A motor controller board, 110 × 240 mm, needs a housing on the floor of a gait trainer, in a gap 145 mm wide between a low frame rail on the left and a tilting platform. From the housing's middle, M3 posts pass through its floor at x ±50, y ±42 and ±115 and hold the board 8 mm up; a lid rests on further posts, its underside 61 mm above the machine's floor, with a 12 mm skirt, 136 × 266 inside. Three cable bundles come from the rear and one from the front, each through a rubber grommet (25 mm hole). The board gives off heat, and drips from above must not reach it; ten a year.

The lid and its posts carry themselves, so the box is only a floor with four walls. It is cut as a cross from 1.5 mm 5052-H32 and folded up on the brake: 130 × 260 × 61 mm. That leaves 8.5 mm round the board and 3 mm inside the lid's skirt. The walls meet at the corners without welding, and the bend reliefs in the floor let any water out.

Heat leaves through slots of 24 × 3 mm. Two rows lie 56 mm up, behind the lid's skirt, where drips can't enter. A third lies 18 mm up in the left wall, behind the frame rail, and lets cool air in low.

The grommet holes are 39 mm up, well above the board, so cables come in over it and drop to their plugs. Three stand side by side at the rear, 34 mm apart, and one in front.

The model, in FreeCAD:

```python
"""Control box. The reliefs at the floor's corners drain it."""

import FreeCAD as App
import Part
from FreeCAD import Vector

X, Y, Z = Vector(1, 0, 0), Vector(0, 1, 0), Vector(0, 0, 1)
SIDES = (-1, 1)
CLEARANCE = {3: 3.4, 4: 4.5, 5: 5.5, 6: 6.6, 8: 9}
BOX = (130, 260, 61)
BOX_T = 1.5
BOX_BEND_R = 1.5
VENT, VENT_PITCH, VENT_ROWS = (24, 3), 30, [(-1, 56), (1, 56), (-1, 18)]  # left or right wall, and height: behind the lid's skirt, and behind the low side rail
GROMMET_HOLE = 25
GROMMET_H = 39
GROMMETS = [(-34, 1), (0, 1), (34, 1), (0, -1)]  # x, and rear or front wall
BOARD_HOLES = [(x, y) for x in (-50, 50) for y in (-115, -42, 42, 115)]

BOX_CORNER = BOX_T + BOX_BEND_R + 1  # each bend stops so far short of the corner
BOX_SEAM = BOX_T + 0.2  # and each wall, above its bend, so far
VENTS = [(wall, k * VENT_PITCH, z) for wall, z in VENT_ROWS for k in range(-3, 4)]


def rounded_block(across, along, bottom, top, radius):
    """A block, centred in x and y, with its two long bottom edges along y rounded."""
    block = Part.makeBox(across, along, top - bottom, Vector(-across / 2, -along / 2, bottom))
    edges = [
        e for e in block.Edges
        if abs(e.CenterOfMass.z - bottom) < 1e-6 and abs(abs(e.CenterOfMass.x) - across / 2) < 1e-6
    ]
    return block.makeFillet(radius, edges)


def folded_strip(across, along, height):
    """A floor with two walls bent up, at its low and high x."""
    bent = along - 2 * BOX_CORNER
    strip = rounded_block(across, bent, 0, height, BOX_BEND_R + BOX_T)
    strip = strip.cut(rounded_block(across - 2 * BOX_T, bent, BOX_T, height, BOX_BEND_R))
    wall_length = along - 2 * BOX_SEAM
    walls = [
        Part.makeBox(
            BOX_T, wall_length, height - BOX_CORNER,
            Vector(side * (across - BOX_T) / 2 - BOX_T / 2, -wall_length / 2, BOX_CORNER),
        )
        for side in SIDES
    ]
    return strip.multiFuse(walls).removeSplitter()


def folded_pan(width, length, height):
    """A sheet that lies on z = 0, with four walls bent up, which meet at the corners."""
    pan = folded_strip(width, length, height)
    pan = pan.fuse(folded_strip(length, width, height).rotated(Vector(0, 0, 0), Z, 90)).removeSplitter()
    holes = [Part.makeCylinder(CLEARANCE[3] / 2, BOX_T, Vector(x, y, 0)) for x, y in BOARD_HOLES]
    return pan.cut(holes)


def vent_slot(wall, y, z):
    """The cutter of one vent, from the wall's outer face inwards."""
    centre = Vector(wall * width / 2, y, z)
    r = VENT[1] / 2
    end = VENT[0] / 2 - r
    a, b = centre - Y * end - Z * r, centre + Y * end - Z * r
    c, d = centre + Y * end + Z * r, centre - Y * end + Z * r
    wire = Part.Wire([
        Part.LineSegment(a, b).toShape(),
        Part.Arc(b, centre + Y * (end + r), c).toShape(),
        Part.LineSegment(c, d).toShape(),
        Part.Arc(d, centre - Y * (end + r), a).toShape(),
    ])
    return Part.Face(wire).extrude(X * (-wall * BOX_T))


width, length, _ = BOX
box = folded_pan(*BOX)
box = box.cut([
    Part.makeCylinder(GROMMET_HOLE / 2, BOX_T, Vector(x, wall * length / 2, GROMMET_H), Y * -wall)
    for x, wall in GROMMETS
])
box = box.cut([vent_slot(wall, y, z) for wall, y, z in VENTS])

result = box.removeSplitter()
Part.show(result)
```
